A fixed cover closes the lower right of a robot's cabinet front and carries a battery meter and the hinge of a small hatch. With x from the cabinet's centre line and z from the floor, it lies between x = 132 and 438 and between z = 345 and 833. A post at x = 155 stands directly behind it and has M5 threads at z = 370, 470 and 810; another at x = 428 lies 23 mm deeper, with threads at 560 and 810. The hatch covers x 256 to 392 and z 350 to 530, and its hinge takes three M4 screws at 30 mm pitch, 13 mm above the hatch. A sensor at x 410 to 446 needs a free view below z = 498. The meter, centred at (292, 776), has an 86 × 58 mm body and M4 screws 104 mm apart. 100 a year, exposed to splashes and knocks.

Everything here is in one plane, and two posts support the sheet, so it stays flat: 2 mm DC01, laser-cut and painted, 302 × 483 mm. Folded edges would only get in the way of the hatch and the posts.

Three screws go straight into the near post. The other two pass through 23 mm spacers to the deeper one, which is cheaper than a stepped panel.

The hatch's opening is cut from the lower edge, with 2 mm of gap on the hatch's left and above it. That leaves a plain strip above it for the hinge screws. The lower right corner is cut away up to z = 502, so the sensor sees out freely. This also leaves 18 mm open between the hatch and the sensor, and that gap needs a separate filler against splashes.

The meter's window is 88 × 60 mm, 1 mm larger all round than its body.

CAD program (CadQuery, mm):

```python
"""Lower panel."""

import cadquery as cq

HALF = 450  # half the width
SKIN = 2  # sheet of panels, doors and skirts
INNER = HALF - SKIN
SKIRT_Z1 = 345
GAP = 3  # round each door
DOOR_X = 435
DOOR_RAIL_ZS = (833, 1336, 1658)
PANEL_X0, PANEL_SCREW_ZS = 135, (370, 470, 810)  # fixed panel at the lower right
METER_AT, METER_SIZE = (292, 776), (118, 78)
HATCH = (256, 392, 350, 530)
SONAR = (410, 446, 351, 498)  # obstacle sensor in the right corner
TUBE = 40
POST_X = INNER - TUBE / 2
BAY_HALF = 135
BAY_POST_X = BAY_HALF + TUBE / 2
CLEAR = {3: 3.4, 4: 4.5, 5: 5.5, 6: 6.6, 8: 9, 10: 11, 12: 13.5, 16: 17.5}  # ISO 273 clearance holes


def row(count, pitch, middle=0):
    return [middle + (k - (count - 1) / 2) * pitch for k in range(count)]


PANEL_POST_ZS = (560, 810)
HINGE_X = (HATCH[0] + HATCH[1]) / 2
HINGE_Z = HATCH[3] + 1
METER_SCREWS = [(x, METER_AT[1]) for x in row(2, METER_SIZE[0] - 14, METER_AT[0])]

x1, z0, z1, notch = DOOR_X + 2, SKIRT_Z1 + 2, DOOR_RAIL_ZS[0] - GAP, HATCH[3] + 2
meter_window = cq.Sketch().rect(88, 60).vertices().fillet(2)

panel = (
    cq.Workplane("XZ")
    .polyline([
        (PANEL_X0, z0),
        (HATCH[0] - 2, z0),
        (HATCH[0] - 2, notch),
        (HATCH[1] + 2, notch),
        (HATCH[1] + 2, SONAR[3] + 4),
        (x1, SONAR[3] + 4),
        (x1, z1),
        (PANEL_X0, z1),
    ])
    .close()
    .extrude(-SKIN)
    .pushPoints([(BAY_POST_X, z) for z in PANEL_SCREW_ZS] + [(POST_X, z) for z in PANEL_POST_ZS])
    .circle(CLEAR[5] / 2)
    .cutBlind(-SKIN)
    .pushPoints(METER_SCREWS + [(x, HINGE_Z + 12) for x in row(3, 30, HINGE_X)])
    .circle(CLEAR[4] / 2)
    .cutBlind(-SKIN)
)
panel = panel.cut(
    cq.Workplane("XZ", origin=(METER_AT[0], 0, METER_AT[1])).placeSketch(meter_window).extrude(-SKIN)
)

result = panel
```
